- Stops a motor shaft when the power fails. A pin rises into the wheel's path; the wheel must stop at once, while the hub inside it slips on until it stands.
- Hub: 34.8 mm diameter, turning at up to 3,030 rpm. The pin must catch within a third of a turn.
- Two friction linings, 35 mm inside and 45 outside, press on the wheel's faces with 140 N. They pass on 1.7 to 2.5 Nm.
- Pin: round head, 10 mm across and 2.5 mm high, its centre 48 mm from the axis.
- Room: radius 46.7 mm; a roof 3 mm above the lower lining.
- Faces must be flat, and dry of oil.
- It must survive repeated stops from full speed.
- 9,000 wheels are made a year.

The blow matters more than the steady load. At 3,030 rpm, or 317 rad/s, a wheel of about 7.5 × 10⁻⁶ kg m² carries ½ × 7.5 × 10⁻⁶ × 317² = 0.4 J, and it must take this up by springing. So I keep it light and slim: 1.5 mm thick, a ring of 44 mm and three spokes.

The spokes taper from 8 mm at the root to 2.6 mm at the tip, which spreads the bending along them, and 14 mm radii lead into the ring. They reach 45.5 mm, 2.5 mm past the edge of the pin's head.

The bore touches the hub on a short land under each spoke. Between the lands it is relieved by 0.5 mm, so the ring can bend too, without a notch.

The blank is stamped from 42CrMo4, hardened to 54 HRC and ground flat for the linings. I estimate 1,300 MPa at the blow against a yield of 1,700; an endurance test must confirm it.

CAD program (build123d, mm):

```python
"""Large brake wheel."""

from math import cos, radians, sin, sqrt
from types import SimpleNamespace as Sizes
from build123d import *

LARGE = Sizes(
    name="Large", rated=108, peak=150, r=58, end=-61.4, gap=14, port=62.4, crotch=2.5, rim=38.5,
    top=66.5, top_tilt=7.5, far_edge=19, near_edge=5, cap_wall=2.5,
    post_r=50, posts={45: 20, 135: 10, 225: 10, 315: 20},  # angle: length of the post under the cap screw
    inner_r=55.2, web=-24, web_t=4, hub_r=22, deck=7, block_w=8, window=(14, -9, 37),  # housing
    gear_r=55, gear_len=34, ring_len=22, brim_t=3.3, race_r=44, pitch_r=31.8,  # size 25 strain wave gear
    spline_r=42.5, spline_w=10, cam_r=30.6, cam_len=12,
    bolt=4, bolt_angles=range(15, 360, 30), gear_bolt_r=51, gear_bolt_len=30, flange_bolts=12, flange_bolt_r=37.5, flange_bolt_len=22,
    stator_r=42.5, air_r=26, rotor_bore_r=20, stack=16, winding=5,  # frameless motor
    bearing="6805", journal_r=12.5, bearing_r=18.5, ball_r=14.5, bearing_w=7, seal_r=16, seal_w=4,
    shaft_bore_r=9, cam_seat_r=14, hub_seat_r=12, key=(3, 8, 1.8),  # key: width, length, depth in the shaft
    tube_r=8, tube_seat_r=7.5, tube_bore_r=6.5, tube_seat=7.5,
    tail=Sizes(name="F6702ZZ", bore_r=7.5, r=10.5, w=4, flange_r=11.5, flange_t=0.8),  # bearing at the cable tube's far end
    brake_angle=180, brake_r=48, wheel_r=22, spoke=(8, 2.6, 14), wheel_seat_r=17.5, hub_flat=16.3, clip=(16.5, 1.5),  # spoke: root, tip, fillet
    pin=Sizes(d=6, length=24, head_d=10),
    friction=Sizes(inner_r=17.7, outer_r=22.7, t=0.55, waves=3, room=1.1, free=3.2, newtons=140), washer_r=22.5,
    preload=Sizes(inner_r=15.5, outer_r=18.1, t=0.5, waves=4, room=1, free=2.1, newtons=150),
    pilot_r=15, shim_r=21, code_r=17.25, reader="iC-MU150", reader_r=13.5, set_angle=182, board_r=53, plate_r=19, way_r=9,
    plug="Mini-Fit", motor_plug="Mini-Fit 3", blade="Wide blade", blade_pitch=5.5,
    sockets={"port": (0, 32), "shaft": (90, 30), "motor": (270, 32), "brake": (153, 44)},
    wire=2.2, riser_r=50, motor_riser_r=52.5, notches={"port": (47.5, 11.8), "motor": (47.5, 11.8)},  # in the board: radius, width
    guard_r=46.7, guard_screws=(105, 285), tab_w=8, shelf=56,
)
SMALL = Sizes(
    name="Small", rated=14, peak=28, r=38, end=-48.5, gap=7.2, port=44, crotch=1.5, rim=25,
    top=57.5, top_tilt=5, far_edge=13, near_edge=11, cap_wall=2.2,
    post_r=31, posts={60: 20, 180: 15, 300: 20},
    inner_r=35.6, web=-21.5, web_t=3, hub_r=14.5, deck=-2, block_w=6, window=(13, -7, 30),
    gear_r=35, gear_len=23.5, ring_len=16.5, brim_t=2.4, race_r=26.5, pitch_r=17.9,  # size 14 strain wave gear
    spline_r=25, spline_w=6, cam_r=16.9, cam_len=9,
    # The gear is ordered with six holes, not the usual eight, whose blocks would run into those of the posts
    bolt=3, bolt_angles=range(0, 360, 60), gear_bolt_r=32, gear_bolt_len=22, flange_bolts=8, flange_bolt_r=22, flange_bolt_len=16,
    stator_r=25, air_r=15, rotor_bore_r=11, stack=8, winding=4,
    bearing="6802", journal_r=7.5, bearing_r=12, ball_r=9.05, bearing_w=5, seal_r=10.5, seal_w=3,
    shaft_bore_r=5, cam_seat_r=8.5, hub_seat_r=7, key=(2, 6, 1.2),
    tube_r=4.5, tube_seat_r=4.25, tube_bore_r=3.25, tube_seat=4.5,
    tail=Sizes(name="MF128ZZ", bore_r=4, r=6, w=3.5, flange_r=6.8, flange_t=0.8),
    brake_angle=150, brake_r=29.5, wheel_r=15, spoke=(6, 2.5, 8), wheel_seat_r=11, hub_flat=10.2, clip=(10.5, 1.2),
    pin=Sizes(d=4, length=14, head_d=8),
    friction=Sizes(inner_r=11.2, outer_r=14.2, t=0.25, waves=3, room=1.1, free=3.1, newtons=30), washer_r=15,
    preload=Sizes(inner_r=10, outer_r=11.6, t=0.4, waves=3, room=1, free=2, newtons=50),
    pilot_r=10, shim_r=14, code_r=14.5, reader="iC-MU", reader_r=11.25, set_angle=160, board_r=34.2, plate_r=12, way_r=6.5,
    plug="Micro-Fit", motor_plug="Micro-Fit 3", blade="Narrow blade", blade_pitch=4,
    sockets={"port": (0, 20), "shaft": (98, 21), "motor": (240, 20), "brake": (104, 29.5)},
    wire=1.4, riser_r=31.5, motor_riser_r=33, notches={"port": (25, 13), "motor": (29, 8.6)},
    guard_r=28.5, guard_screws=(90, 270), tab_w=5, shelf=42,
)
LINING_T = 1
PRESSURE_T = 1
WASHER_T = 0.5
WHEEL_T, BOARD_T, PLATE_T, RING_T, DISC_T = 1.5, 1.6, 1.5, 2.5, 1.2
READ_GAP = 1.3  # from the board to a code ring: 0.9 of reader and 0.4 of air
CUP_GAP = 0.5
HUB_LIP = 1.5
SPOKES, WHEEL_LAND, WHEEL_RELIEF = 3, 8, 0.5  # the land is in degrees
GUARD = Sizes(wall=1.2, gap=1.5, edge=0.6, ear=5.8, ear_w=6, screw_out=3.6, screw=2, tap=5, shut_off=3)
TAB = Sizes(bend_r=1.5, relief=2, shelf=6.2, head=2.3, ear=1.5)  # on the rear plates, for the cable ties
TIE = Sizes(w=2.5, t=1, head=4.4, head_h=3.5)
WHEEL_RISE = 7
LOWER_POST = 20
MIDDLE_POST = 10
PIN = Sizes(head_h=2.5, play=0.1, stroke=3, guide=3, wall=2)  # brake pins; the guide rises above the deck
SPRING = Sizes(outer=3.6, wire=0.25, coils=10, free=15.5, fitted=9, bore=4.1)
for j in (LARGE, SMALL):  # heights that follow from the stack
    j.band_end = j.end - j.gap
    j.out_face = j.web - j.gear_len
    j.floor = j.web + j.web_t
    j.seat_depth = j.bearing_w + j.seal_w + 0.5
    j.hub_top = j.web + j.seat_depth + 1.2
    j.pocket_floor = j.out_face - j.preload.room - j.seat_depth
    j.nose = j.pocket_floor - j.tube_seat
    j.stack_foot = j.deck - j.stack
    j.hub_foot = j.stack_foot - 1
    j.cam_top = j.out_face + 1 + j.cam_len
    j.wheel = j.deck + WHEEL_RISE
    j.pressure = j.wheel + WHEEL_T + LINING_T
    j.clip_foot = j.pressure + PRESSURE_T + j.friction.room + WASHER_T
    j.guard_roof = j.wheel + WHEEL_T + GUARD.gap
    j.board = j.deck + LOWER_POST
    j.motor_ring = j.board - READ_GAP - DISC_T - RING_T
    j.hub_end = j.motor_ring + RING_T - CUP_GAP
    j.shaft_top = j.hub_end - HUB_LIP
    j.output_ring = j.board + BOARD_T + READ_GAP
    j.plate = j.board + BOARD_T + MIDDLE_POST
    j.ring_seat_r = (j.tube_r + j.tail.bore_r) / 2
    j.tail_foot = j.plate + PLATE_T + j.tail.flange_t - j.tail.w
    j.tube_top = j.tail_foot + j.tail.w + 1
    j.pin_neck = j.wheel + (WHEEL_T - PIN.head_h) / 2
    j.spring_foot = j.pin_neck - j.pin.length - SPRING.fitted
    j.key_heights = (j.cam_top - j.cam_len / 2, j.shaft_top - 7)
    j.tab_root = j.plate_r + PLATE_T
    j.tie_r = j.tab_root - TAB.shelf + TAB.head + TIE.w / 2 + 0.2
    j.recess_r = j.flange_bolt_r + j.bolt / 2 + 1.75


def polar(r, degrees):
    return r * cos(radians(degrees)), r * sin(radians(degrees))


def evenly(count, first=0):
    return [first + k * 360 / count for k in range(count)]


def wheel_outline(j):
    """A slim ring with tapered spokes, which spring when they strike the pin."""
    (root, tip, blend), reach = j.spoke, j.brake_r - j.pin.head_d / 4
    start = sqrt(j.wheel_r ** 2 - root ** 2 / 4) - 0.5
    with BuildSketch() as outline:
        Circle(j.wheel_r)
        with PolarLocations(0, SPOKES):
            Polygon((start, -root / 2), (reach, -tip / 2), (reach, tip / 2), (start, root / 2), align=None)
        fillet(outline.vertices().filter_by(lambda v: Vector(v).length < j.wheel_r + 1), blend)
        fillet(outline.vertices().filter_by(lambda v: Vector(v).length > reach), 1)
    return outline.sketch


def wheel_bore(j):
    """It runs on a land under each spoke; between them the ring is free to bend, and has no notch."""
    with BuildSketch() as bore:
        with BuildLine():
            for angle in evenly(SPOKES):
                start, end, following = (polar(j.wheel_seat_r, angle + a) for a in (-WHEEL_LAND / 2, WHEEL_LAND / 2, 360 / SPOKES - WHEEL_LAND / 2))
                ThreePointArc(start, polar(j.wheel_seat_r, angle), end)
                ThreePointArc(end, polar(j.wheel_seat_r + WHEEL_RELIEF, angle + 180 / SPOKES), following)
        make_face()
    return bore.sketch


j = LARGE

with BuildPart() as wheel:
    extrude(wheel_outline(j), WHEEL_T)
    extrude(wheel_bore(j), WHEEL_T, mode=Mode.SUBTRACT)

result = wheel.part
```
